- Function: 58 of these, bonded into a core 58 mm long, carry the magnets of a ten-pole servomotor; 580,000 a year.
- Shaft: seat 22.04 across, with a slot 4.1 wide whose floor lies 9.7 from the axis. The core slides on and is bonded.
- Magnets: ten columns, 36° apart, inside radius 17.7, 9.6 wide with parallel sides, 3 thick, glued on. The slot lies midway between two columns.
- A band wound over the magnets holds them at speed.
- Torque: 11.5 N m peak. Speed: 6,000 rpm.
- The magnets turn with the core, so its flux is nearly steady.
- The magnets must find their places without a jig.

Steady flux causes little iron loss, so electrical steel would be wasted here. Plain DC01 in 1 mm sheet does the job with half the strokes of 0.5 mm.

The rim is 35.4 mm, to suit the magnets' inner radius. Ten small ribs, 1.2 mm wide and 0.8 high, stand between the columns and space them, with about 0.1 mm of play on each side.

The bore is 22.10 mm, which leaves 0.03 mm all round for adhesive. At peak torque the bond shears at 11,500 / (11 x π x 22 x 58) = 0.26 MPa. A 4 mm wide nib in the bore enters the shaft's slot, so the sheets line up and cannot slip should the bond fail.

Ten 3 mm holes lie on the magnets' centre lines, where the flux divides to both sides and they cost it little. Bore and rim are cut at one station, so that they run true.

CAD program (CadQuery, mm):

```python
"""Rotor lamination."""

import cadquery as cq

POLES = 10
CORE_SHEET = 1  # the core's flux is steady, so plain sheet will do
CORE_D = 35.4
POLE_RIB_W, POLE_RIB_H = 1.2, 0.8
CORE_HOLE_D, CORE_HOLE_AT = 3, 14.2
NIB_W, NIB_H = 4, 1.2  # the laminations' own key
CORE_SEAT_D = 22
PLATE_FIT = 0.04
CORE_PLAY = 0.06

# these space the magnets
rib = (
    cq.Workplane("XY")
    .rect(2 * POLE_RIB_H, POLE_RIB_W)
    .extrude(CORE_SHEET)
    .edges("|Z")
    .fillet(0.3)
)
ribs = (
    cq.Workplane("XY")
    .polarArray(CORE_D / 2, 180 / POLES, 360, POLES)
    .eachpoint(lambda loc: rib.val().moved(loc))
)

nib = (
    cq.Workplane("XY")
    .center(0, CORE_SEAT_D / 2)
    .rect(NIB_W, 2 * NIB_H)
    .extrude(CORE_SHEET)
    .edges("|Z")
    .fillet(0.3)
)

lamination = (
    cq.Workplane("XY")
    .circle(CORE_D / 2)
    .circle((CORE_SEAT_D + PLATE_FIT + CORE_PLAY) / 2)
    .extrude(CORE_SHEET)
    .union(ribs)
    .union(nib)
)

holes = (
    cq.Workplane("XY")
    .polarArray(CORE_HOLE_AT, 0, 360, POLES)
    .circle(CORE_HOLE_D / 2)
    .extrude(CORE_SHEET)
)

result = lamination.cut(holes)
```
